A laser scanner looks out of a horizontal slot in the front of a serving robot. We need the slot's back wall, which separates it from the battery space.

Coordinates are x from the robot's middle and y from its wheel axle, front negative. The scanner is 87 mm across, centred at (0, −214), and must see 270 degrees, centred on the front. The slot's floor and ceiling are welded steel plates 50 mm apart. The shell's inner side faces are at x = ±178.8, and its sides are solid behind y = −25. Two 16 mm posts stand behind the slot at (±32, −112).

The wall shows from outside, gets splashed, and is welded to floor and ceiling before coating. It carries no set load. 300 a year.

The scanner may lose only the 90 degrees behind it, so the wall must stay inside that wedge. A straight wall ahead of the posts would cut the view; one far enough back to clear the view would take space from the battery. A V follows the sight lines.

Its sides run from (±178.8, −25) to (±32, −150). Seen from the scanner, the outer ends lie 43 degrees off straight back, which leaves 273 degrees open. A sharp V would reach y = −177, inside the scanner's body, which ends at −170.5. So I cut the tip off with a 64 mm flat, 20 mm behind the scanner and well ahead of the posts.

I laser-cut it from 1.2 mm DC01, which welds cleanly to the plates, and make two bends of about 40 degrees. The strip is a plain 50 mm high, and is powder coated with the shell.

The part in FreeCAD (millimetres):

```python
"""Slot wall."""

import math

import FreeCAD as App
import Part
from FreeCAD import Vector

SKIN = 1.2
WIDTH = 360
SLOT_H = 50
SLOT_END = -25
NOSE_X, NOSE_Y = 32, -150  # blunt tip of the V behind the scanner


x = WIDTH / 2 - SKIN
bend = math.atan2(SLOT_END - NOSE_Y, x - NOSE_X)

# inner face of the sheet
inner_x = x - SKIN * math.sin(bend)
inner_end = SLOT_END + SKIN * math.cos(bend)
inner_nose_x = NOSE_X - SKIN * math.tan(bend / 2)
inner_nose_y = NOSE_Y + SKIN

points = [
    Vector(-x, SLOT_END, 0),
    Vector(-NOSE_X, NOSE_Y, 0),
    Vector(NOSE_X, NOSE_Y, 0),
    Vector(x, SLOT_END, 0),
    Vector(inner_x, inner_end, 0),
    Vector(inner_nose_x, inner_nose_y, 0),
    Vector(-inner_nose_x, inner_nose_y, 0),
    Vector(-inner_x, inner_end, 0),
]
wall = Part.Face(Part.makePolygon(points + points[:1])).extrude(Vector(0, 0, SLOT_H))

# round the bends, inside radius SKIN
for y, r in [(NOSE_Y, 2 * SKIN), (inner_nose_y, SKIN)]:
    edges = [
        e for e in wall.Edges
        if abs(e.CenterOfMass.z - SLOT_H / 2) < 0.01 and abs(e.CenterOfMass.y - y) < 0.01
    ]
    wall = wall.makeFillet(r, edges)

result = wall
Part.show(result)
```
